On a robot's turret a cable conduit has to be held out beyond a gas spring, so that it hangs clear of it. This bracket reaches across.

Origin on the turret's milled pad; x to the rear, y inward, z up; mm:
- Two M8 threads in the pad at (±20, 44). The pad covers y = 13 to 75.
- The gas spring, about Ø110, passes across below at y = −139 and stays 20 or more under the pad's level.
- Conduit clamp: its seat, 30 × 70, is centred at (−39, −350, 20). The seat is upright and looks outward, turned 55° toward the rear. The conduit rises at 35° toward the turret.
- The clamp's two M6 screws are 52 apart, across the conduit, and reach 6 into the bracket.
- The swinging conduit pulls with up to 100 N any way.
- 200 a year, painted.

Reaching 350 mm over a moving spring with little load suits one strip of bent sheet. I laser-cut it from 6 mm S235, bend it three times and powder-coat it. A weldment would need a jig for the odd angle.

The foot takes the two M8 screws. A short web rises to 60, a flat arm runs out over the spring, and a flange 72 wide turns down at its end. The last bend is made askew by 55°, so that the flange itself gives the clamp its direction.

The height comes from the clamp. Turned by 35°, its upper thread lies 41 above the pad, and with the arm's top at 60 it still clears the bend. The flange drops 70, to below the lower thread. The threads are cut in the 6 mm sheet.

At the web 100 N × 350 mm / 396 mm³ is about 90 MPa. The end gives by some 10 mm under that pull, as the arm narrows outward and the web bends too, which a conduit doesn't mind.

The model, in CadQuery:

```python
"""Nose bracket."""

import math
import cadquery as cq

CLEARANCE = {3: 3.4, 4: 4.5, 5: 5.5, 6: 6.6, 8: 9, 10: 11, 12: 13.5, 16: 17.5, 20: 22}


def polar(radius, degrees):
    return radius * math.cos(math.radians(degrees)), radius * math.sin(math.radians(degrees))


def grid(xs, ys):
    return [(x, y) for x in xs for y in ys]


def moved(points, x, y, degrees=0):
    c, s = polar(1, degrees)
    return [(x + u * c - v * s, y + u * s + v * c) for u, v in points]


CLAMP_BOLTS = [(0, -26), (0, 26)]
BRACKET_SHEET = 6
BRACKET_RADIUS = 6
NOSE_BRACKET = (66, 60, 62, 72, 70)
NOSE_FLANGE, NOSE_FLANGE_TURN = (-36, -345), 55  # the flange stands askew, so that the conduit leaves it in one wide bow
NOSE_CLAMP, NOSE_CLAMP_TURN = (-6, 20), 35
NOSE_BRACKET_BOLTS = grid((-20, 20), (44,))


def across_nose_flange(behind):
    """The ends of a line from one edge of the flange to the other, so far behind its face."""
    return moved(grid((-NOSE_BRACKET[3] / 2, NOSE_BRACKET[3] / 2), (behind,)), *NOSE_FLANGE, NOSE_FLANGE_TURN)


(width, height, foot, flange, drop), t, r = NOSE_BRACKET, BRACKET_SHEET, BRACKET_RADIUS

foot_screws = cq.Workplane("XY").pushPoints(NOSE_BRACKET_BOLTS).circle(CLEARANCE[8] / 2).extrude(t)
foot_part = (
    cq.Workplane("YZ", origin=(-width / 2, 0, 0))
    .moveTo(r + t, 0)
    .lineTo(foot, 0)
    .lineTo(foot, t)
    .lineTo(t + r, t)
    .radiusArc((t, t + r), r)
    .lineTo(t, height - t - r)
    .radiusArc((-r, height), -(r + t))
    .lineTo(-r, height - t)
    .radiusArc((0, height - t - r), r)
    .lineTo(0, r + t)
    .radiusArc((r + t, 0), -(r + t))
    .close()
    .extrude(width)
    .cut(foot_screws)
)

arm = (
    cq.Workplane("XY", origin=(0, 0, height - t))
    .polyline([(width / 2, -r), (-width / 2, -r), *across_nose_flange(r + t)])
    .close()
    .extrude(t)
)

clamp_screws = (
    cq.Workplane("XZ")
    .pushPoints(moved(CLAMP_BOLTS, *NOSE_CLAMP, NOSE_CLAMP_TURN))
    .circle(6 / 2)
    .extrude(-(t + 2))
)
flange_part = (
    cq.Workplane("YZ", origin=(-flange / 2, 0, 0))
    .moveTo(0, height - t - r)
    .lineTo(0, height - drop)
    .lineTo(t, height - drop)
    .lineTo(t, height - t - r)
    .radiusArc((r + t, height - t), r)
    .lineTo(r + t, height)
    .radiusArc((0, height - t - r), -(r + t))
    .close()
    .extrude(flange)
    .cut(clamp_screws)
    .rotate((0, 0, 0), (0, 0, 1), NOSE_FLANGE_TURN)
    .translate((*NOSE_FLANGE, 0))
)

result = foot_part.union(arm).union(flange_part)
```
